Between the tubing's luer and the tube holder sits a connector that also carries the tube-piercing cannula and its rubber sleeve. Please design it; 20 million a year.

Datum: the holder's front end face, z toward the holder's mouth.
- Holder: internal thread 5.5 across, pitch 1.5, two starts, from z = 0 to 5.5, in a boss 8 across. It screws up against this part at z = 0.
- Cannula: 0.9 outside, 0.6 bore, 20.5 long, point at z = 21.5. Piercing pushes it with about 8 N.
- Sleeve: silicone, closed tip, 2.1 bore at its mouth, which lies at z = 4.5. It must seal and stay on by stretch, 10 to 30%.
- Female luer: ISO 80369-7, 6% taper, mouth 4.245 to 4.32, 10 deep. It must wedge before anything else lands.

Gloved fingers push it into the luer and turn it. Blood passes through at 0.8 bar of vacuum.

Both seals here depend on true round surfaces, so I choose a stiff plastic, medical polystyrene, and draw the luer cone and the barb's sloping front along their axis. The mould's splits form the thread, which seals nothing, and the stub behind the barb, whose square back stands 0.125 proud and would not strip in so stiff a plastic. The splits end at the barb's edge, so their lines do not cross its slope.

The male tip is 3.96 across, held to 3.925 to 4.0, with 6% taper over 7.7 mm. It wedges tight at 6.9 mm at most, before the shoulder lands.

An 8.4 collar stops the holder at z = 0. The thread is 4.5 long, which is 1.5 turns at a lead of 3. Flutes on the collar and two ribs on the stem give the fingers a hold.

The sleeve sits on a 2.4 stub with a 2.65 barb, stretched by 14 and 26%. The cannula stands on a ledge at z = 1, in a seat 5.5 long. A cone centres it and keeps epoxy from the blood, and a 1.5 well at the mouth takes the drop.

CAD program (FreeCAD, mm):

```python
"""Adapter. Its z = 0 is the end of the thread, at z = 4.5 from the brief's datum; z runs the same way."""

from math import radians, sin, tan

import FreeCAD as App
import Part
from FreeCAD import Vector

DRAFT = tan(radians(0.55))
GLUE_GAP = 0.12
WELL_L, PILOT_L, STOP_L = 1, 1, 0.5  # the cannula's seat: glue well, centring cone, and the ledge under its end
BOSS_L = 4.5
THREAD_D, THREAD_PITCH, THREAD_STARTS, THREAD_TURNS = 5.5, 1.5, 2, 1.5
THREAD_LEAD = THREAD_PITCH * THREAD_STARTS
LUER_TAPER = 0.06
MALE_TIP_D = 3.96
MALE_L = 7.7
COLLAR_D, COLLAR_L, FLUTES, FLUTE_D = 8.4, 1.5, 6, 1.4
STEM_D, STEM_L, STEM_RIBS, STEM_RIB_D, RIB_W = 5, 7.3, 2, 5.9, 0.6
ADAPTER_BORE, SEAT_L, REAR_WELL_D = 2.4, 5.5, 1.5
STUB_D, STUB_L, BARB_D, BARB_L = 2.4, 2, 2.65, 1  # they stretch the sleeve by 14 and 26%
COLLAR_Z = -BOSS_L - COLLAR_L
STEM_Z = COLLAR_Z - STEM_L
MALE_TIP = STEM_Z - MALE_L
STUB_Z = THREAD_LEAD * THREAD_TURNS - BOSS_L
STUB_END = STUB_Z + STUB_L
SEAT_Z = STUB_END - SEAT_L
REAR_D = 0.9
REAR_WALL = 0.15


def turned(*profile):
    """A solid of revolution. A corner is (radius, place along the axis), and a third number rounds it."""
    corners = [Vector(r, 0, s) for r, s, *_ in profile]
    edges = []
    start = corners[0]  # on the axis, always sharp
    for i in range(1, len(corners)):
        corner, radius = corners[i], profile[i][2:]
        if radius:
            back = (corners[i - 1] - corner).normalize()
            ahead = (corners[(i + 1) % len(corners)] - corner).normalize()
            half = back.getAngle(ahead) / 2
            run = radius[0] / tan(half)
            middle = corner + (back + ahead).normalize() * (radius[0] / sin(half) - radius[0])
            first, last = corner + back * run, corner + ahead * run
            edges.append(Part.LineSegment(start, first).toShape())
            edges.append(Part.Arc(first, middle, last).toShape())
            start = last
        else:
            edges.append(Part.LineSegment(start, corner).toShape())
            start = corner
    edges.append(Part.LineSegment(start, corners[0]).toShape())
    return Part.Face(Part.Wire(edges)).revolve(Vector(0, 0, 0), Vector(0, 0, 1), 360)


def cannula_seat(d, wall, back, mouth, well_d):
    """The cannula's end stands on a ledge as wide as its wall. A cone centres it there, and shuts the glue off from the blood."""
    r, lumen = (d + GLUE_GAP) / 2, d / 2 - wall
    return turned((0, back - STOP_L), (lumen, back - STOP_L), (lumen, back), (d / 2, back), (r, back + PILOT_L), (r, mouth - WELL_L),
                  (well_d / 2, mouth), (0, mouth))


def finger_ribs(count, d, foot, length):
    """Ribs that stand on a shoulder and run toward -z."""
    inset = length * tan(radians(0.6))
    sections = []
    for x, y, z in ((RIB_W / 2, d / 2, foot), (RIB_W / 2 - inset, d / 2 - inset, foot - length)):
        sections.append(Part.makePolygon([Vector(-x, -y, z), Vector(x, -y, z), Vector(x, y, z), Vector(-x, y, z), Vector(-x, -y, z)]))
    blade = Part.makeLoft(sections, True, True)
    blades = count // 2  # each blade makes two opposite ribs
    return [blade.rotated(Vector(0, 0, 0), Vector(0, 0, 1), 180 * i / blades) for i in range(blades)]


def adapter_bore():
    end = SEAT_Z - STOP_L
    return turned((0, MALE_TIP), (ADAPTER_BORE / 2, MALE_TIP), (ADAPTER_BORE / 2 - DRAFT * (end - MALE_TIP), end, 0.4), (0, end))


def adapter_seat():
    return cannula_seat(REAR_D, REAR_WALL, SEAT_Z, STUB_END, REAR_WELL_D)


adapter = turned((0, MALE_TIP), (MALE_TIP_D / 2, MALE_TIP), ((MALE_TIP_D + LUER_TAPER * MALE_L) / 2, STEM_Z, 0.2), (STEM_D / 2, STEM_Z),
                 (STEM_D / 2 + 0.1, COLLAR_Z, 0.3), (COLLAR_D / 2, COLLAR_Z), (COLLAR_D / 2, -BOSS_L), (THREAD_D / 2, -BOSS_L),
                 (THREAD_D / 2, STUB_Z), (STUB_D / 2, STUB_Z, 0.2), (STUB_D / 2, STUB_END - BARB_L), (BARB_D / 2, STUB_END - BARB_L),
                 (STUB_D / 2, STUB_END), (0, STUB_END))
flute = Part.makeCylinder(FLUTE_D / 2, COLLAR_L, Vector(COLLAR_D / 2, 0, COLLAR_Z))
adapter = adapter.cut([flute.rotated(Vector(0, 0, 0), Vector(0, 0, 1), 360 * i / FLUTES) for i in range(FLUTES)])
adapter = adapter.fuse(finger_ribs(STEM_RIBS, STEM_RIB_D, COLLAR_Z, STEM_L - 0.3)).removeSplitter()
adapter = adapter.cut([adapter_bore(), adapter_seat()])

result = adapter.removeSplitter()
Part.show(result)
```
